A robot's elbow has a middle link made of two side cheeks. Two cross axles hold them together, 66 mm apart, and must make one rigid frame of them. Design the axle; 80 a year.

Datum: the axle's middle. The cheeks' inner faces stand at ±20.9 mm. Each cheek is 4 mm thick with an 11 mm hole. From outside, a pivot screw enters each end: 8 mm shoulder, M6 thread 7 mm long. The axle must end flush with the cheeks' outer faces, where a bush's flange runs.

On the middle plane an 8 mm wide coupler bar swings past. At one end of the elbow's travel its near face comes to 4.5 mm from the axle's axis.

Loads at peak: each pivot screw up to 1 kN sideways, and the cheeks push the two ends opposite ways with 130 N.

Rigid without extra screws means a press fit. The ends are 11.04 mm in the cheeks' 11 mm holes and 4 mm long, and the cheeks stop on the shoulders of a 13 mm body. Overall length is 49.8 mm.

The full body would foul the coupler by 2 mm, so the middle is necked to 6.5 mm over a length of 11. That leaves 1.25 mm to the bar, and 1.5 mm on each side of it. For the cheeks' push the neck sits where it hurts least: with the ends pushed opposite ways the bending is zero in the middle, and at the neck's edge it is 130 x 5.5 = 0.7 N m, or 27 MPa.

The pivot screws bend it far more. Their load acts in the bushes, about 5 mm outside the middle of each cheek. With both screws pushed the same way, up to 1000 x 5 = 5 N m runs through the whole axle, neck included. Together that is at worst 5.7 N m, or 212 MPa in the neck; 7075-T6 yields at about 500 MPa.

Sharp corners on the neck would raise the stress there about 2.5 times, to some 530 MPa, and a crack would start. So both corners have a radius of 1.5 mm, which brings the peak down to about 300 MPa. The radii begin level with the bar's sides, 4 mm from the middle, and still leave 1.25 mm to the bar.

Each pivot screw stands 3.5 mm deep in a reamed 8 mm seat, so that its M6 thread takes no side load. The seat leaves a ring of only 1.5 mm in the pressed end, which is why I take 7075.

It is turned from bar, reamed and tapped from both ends, then necked.

The model, in CadQuery:

```python
"""Elbow axle. Its ends are pressed into the cheeks, and its neck lets the coupler pass at both ends of the range."""

import cadquery as cq

PITCH = {6: 1}  # ISO 261
LEAD_IN = 0.3
PIVOT = {8: dict(m=6, thread=7, pilot=3.5, flange=(15, 1))}  # 6 and 8 only rock, under high load: ISO 3547 flanged bushes
BUSH_GAP = PIVOT[8]["flange"][1] + 0.1  # between a cheek and what turns in it: the bush's flange and the end play
ARM_IN_W = 52
ARM_T = 4
AXLE_D = 13
AXLE_END = 11
AXLE_NECK = (6.5, 11, 1.5)  # diameter, length, and the radius in its corners, which would crack if they were sharp
ELBOW_HALF = ARM_IN_W / 2 - BUSH_GAP
AXLE_L = 2 * (ELBOW_HALF - ARM_T)

r, end, neck, waist, half = AXLE_D / 2, AXLE_END / 2 + 0.02, AXLE_NECK[0] / 2, AXLE_NECK[1] / 2, AXLE_L / 2
corner = AXLE_NECK[2]

result = (
    cq.Workplane("XZ")
    .moveTo(0, -ELBOW_HALF)
    .lineTo(end - LEAD_IN, -ELBOW_HALF)
    .lineTo(end, -ELBOW_HALF + LEAD_IN)
    .lineTo(end, -half)
    .lineTo(r, -half)
    .lineTo(r, -waist)
    .lineTo(neck + corner, -waist)
    .tangentArcPoint((neck, -waist + corner), relative=False)
    .lineTo(neck, waist - corner)
    .tangentArcPoint((neck + corner, waist), relative=False)
    .lineTo(r, waist)
    .lineTo(r, half)
    .lineTo(end, half)
    .lineTo(end, ELBOW_HALF - LEAD_IN)
    .lineTo(end - LEAD_IN, ELBOW_HALF)
    .lineTo(0, ELBOW_HALF)
    .close()
    .revolve(360, (0, 0), (0, 1))
)

# A shoulder screw stands in a reamed seat, so that its thread takes no shear or bending.
m, pilot = PIVOT[8]["m"], PIVOT[8]["pilot"]
thread_depth = pilot + PIVOT[8]["thread"] + 2 * PITCH[m]
for side in (">Z", "<Z"):
    result = (
        result.faces(side).workplane(origin=(0, 0, 0))
        .cboreHole(m, 8, pilot, thread_depth)
        # A blind thread, with its core hole three pitches deeper.
        .faces(side).workplane(origin=(0, 0, 0))
        .hole(m - PITCH[m], thread_depth + 3 * PITCH[m])
        # the seat's lead-in
        .faces(side).edges(cq.selectors.RadiusNthSelector(0))
        .chamfer(LEAD_IN)
    )
```
